Please design the panel that surrounds the accessory socket on a small drone's back. A 3.5 mm plug goes in through it by hand; the socket and its board take that force, so the panel sees only thumb pressure.

Take x 0 on the centre line, y toward the nose, z from the ground. The panel lies in a recess of the upper shell, 1.35 mm deep, from y −10 to about 25 and up to 14 mm either side of centre. The surrounding back is an arc of 65 mm radius across, and its crest rises from z 47.7 at y −14 to 49 at y 0 and 49.9 at y 14. The socket's barrel is 5.8 mm across at (0, 5.5), with its mouth at z 49.7. The shell brings two 1.4 × 4 thread-forming screws up from inside at (0, 18) and (0, −5.5), their heads at z 43.2. Over each screw the recess has a round cup for a boss, 3.4 mm across at its floor at z 44.2 and slightly wider toward the top.

The panel must continue the curve of the back and leave the socket free. I mould it in ABS, 1.3 mm thick, with its top on the same arc as the shell and about 0.25 mm of gap around the edge.

The hole is 6.2 mm across. That leaves 0.2 mm around the 5.8 mm barrel, so the panel centres nothing and puts no load on the socket.

No screw shows from outside. Two round bosses reach down to z 44.2, and each takes about 3 mm of thread from below. They are just over 3 mm across, with a blind 1.1 mm pilot hole.

The visible face has a ring and a keyhole outline around the socket, as grooves 0.6 mm wide and 0.35 mm deep, and a pad raised by 0.55 mm at each side. All of these open upward, so the mould needs no slide.

The model, in CadQuery:

```python
"""Socket panel."""

import math
import cadquery as cq

DRAFT = 1
BOARD_SCREW = (1.4, 4, 2.7, 1.16, 1.1)
CREASE_Z = 47
CROWN_R = 65
SPINE_Y, SPINE_STEP = -70, 14
SPINE = (39.8, 42.1, 44.2, 46, 47.7, 49, 49.9, 50.3, 49.9, 48.5, 45.2, 38.8)
PANEL = [(0, 22.5), (4.5, 22.5, 1), (7.5, 25.4, 1.5), (13.3, 20.9, 2), (14, 17.5), (13.9, 10.3, 1.5), (12.5, 8.6, 1), (11.2, -3), (10.4, -7.5, 3), (7, -10, 3), (0, -10)]
PANEL_PAD = [(7.3, 24.3), (12.7, 20.4), (13.4, 17.4), (13.3, 10.6), (11.8, 9.6), (11.7, 18.2), (10.9, 19.4), (9.3, 18.3), (7.3, 20)]
PANEL_T, GROOVE_W, GROOVE_DEEP = 1.3, 0.6, 0.35
SOCKET_Y, SOCKET_D = 5.5, 6.2
RING_D, KEYHOLE_D, KEYHOLE_W = 13, 19, 8.8
PANEL_SCREWS, PANEL_SEAT_Z = [(0, 18), (0, -5.5)], 43.2


def both(half):
    """The whole outline from its right half, which starts and ends on the centre line."""
    whole = [*half, *((-x, *rest) for x, *rest in half[-2:0:-1])]
    return [p for p in whole if p[0] or len(p) > 2]


def outline(points, z=0, inset=0):
    """The wire through the corners, at height z; inset moves all sides in."""
    count = len(points)
    corners = [cq.Vector(p[0], p[1], z) for p in points]
    ways = [(corners[(k + 1) % count] - corners[k]).normalized() for k in range(count)]
    hand = math.copysign(1, sum(a.cross(b).z for a, b in zip(corners, corners[1:] + corners[:1])))
    runs = []
    for k, corner in enumerate(corners):
        a, b = ways[k - 1], ways[k]
        sine = a.cross(b).z
        tip = corner + (b - a) * (inset * hand / sine)
        radius = points[k][2] if len(points[k]) > 2 else 0
        radius = radius and radius - math.copysign(1, sine) * hand * inset
        half = math.atan2(abs(sine), a.dot(b)) / 2
        reach = radius * math.tan(half)
        runs.append((tip - a * reach, tip + (b - a).normalized() * (radius * (1 / math.cos(half) - 1)), tip + b * reach, radius))
    edges = []
    for run, following in zip(runs, runs[1:] + runs[:1]):
        if run[3]:
            edges.append(cq.Edge.makeThreePointArc(*run[:3]))
        edges.append(cq.Edge.makeLine(run[2], following[0]))
    return cq.Wire.assembleEdges(edges)


def prism(plan, z0, z1, draft=DRAFT, inset=0):
    """An outline drawn from z0 to z1, narrowing by the draft."""
    narrowing = abs(z1 - z0) * math.tan(math.radians(draft))
    wires = [outline(plan, z0, inset), outline(plan, z1, inset + narrowing)]
    return cq.Workplane(obj=cq.Solid.makeLoft(wires, True))


def post(at, d, z0, z1, draft=DRAFT):
    """A round post or hole, d across at z0, narrowing to z1."""
    height = abs(z1 - z0)
    base, way = cq.Vector(at[0], at[1], z0), cq.Vector(0, 0, math.copysign(1, z1 - z0))
    if draft:
        solid = cq.Solid.makeCone(d / 2, d / 2 - height * math.tan(math.radians(draft)), height, base, way)
    else:
        solid = cq.Solid.makeCylinder(d / 2, height, base, way)
    return cq.Workplane(obj=solid)


def back():
    """All that lies under the aircraft's back: one arc, carried along the spine."""
    half, ribs = 40, []
    drop = CROWN_R - math.sqrt(CROWN_R**2 - half**2)
    for k, z in enumerate(SPINE):
        rib = (
            cq.Workplane("XZ", origin=(0, SPINE_Y + k * SPINE_STEP, z))
            .moveTo(-half, -drop)
            .threePointArc((0, 0), (half, -drop))
            .lineTo(half, -30)
            .lineTo(-half, -30)
            .close()
        )
        ribs.append(rib.val())
    return cq.Workplane(obj=cq.Solid.makeLoft(ribs))


def under(rise):
    return back().translate((0, 0, rise))


top = CREASE_Z + 6
socket = (0, SOCKET_Y)


def keyhole(grow):
    width = KEYHOLE_W + 2 * grow
    slot = cq.Workplane("XY", origin=(-width / 2, SOCKET_Y, CREASE_Z - 2)).box(
        width, 30 - SOCKET_Y, top - CREASE_Z + 2, centered=False
    )
    return post(socket, KEYHOLE_D + 2 * grow, CREASE_Z - 2, top, 0).union(slot)


panel = prism(both(PANEL), CREASE_Z - 4, top, inset=0.1).intersect(under(0)).cut(under(-PANEL_T))

pad = prism(PANEL_PAD, CREASE_Z - 2, top).intersect(under(0.55)).cut(under(-PANEL_T / 2))
panel = panel.union(pad).union(pad.mirror("YZ"))

panel = panel.cut(keyhole(GROOVE_W / 2).cut(keyhole(-GROOVE_W / 2)).cut(under(-GROOVE_DEEP)))
ring = post(socket, RING_D + GROOVE_W, CREASE_Z, top, 0).cut(post(socket, RING_D - GROOVE_W, CREASE_Z, top, 0))
panel = panel.cut(ring.cut(under(-GROOVE_DEEP)))
panel = panel.cut(post(socket, SOCKET_D, top, CREASE_Z - 2, 0))

for at in PANEL_SCREWS:
    panel = panel.union(post(at, 3.3, top - 3, PANEL_SEAT_Z + 1).intersect(under(-PANEL_T / 2)))
for at in PANEL_SCREWS:
    panel = panel.cut(post(at, BOARD_SCREW[4], PANEL_SEAT_Z + 1, PANEL_SEAT_Z + BOARD_SCREW[1] + 0.6, 0))

result = panel
```
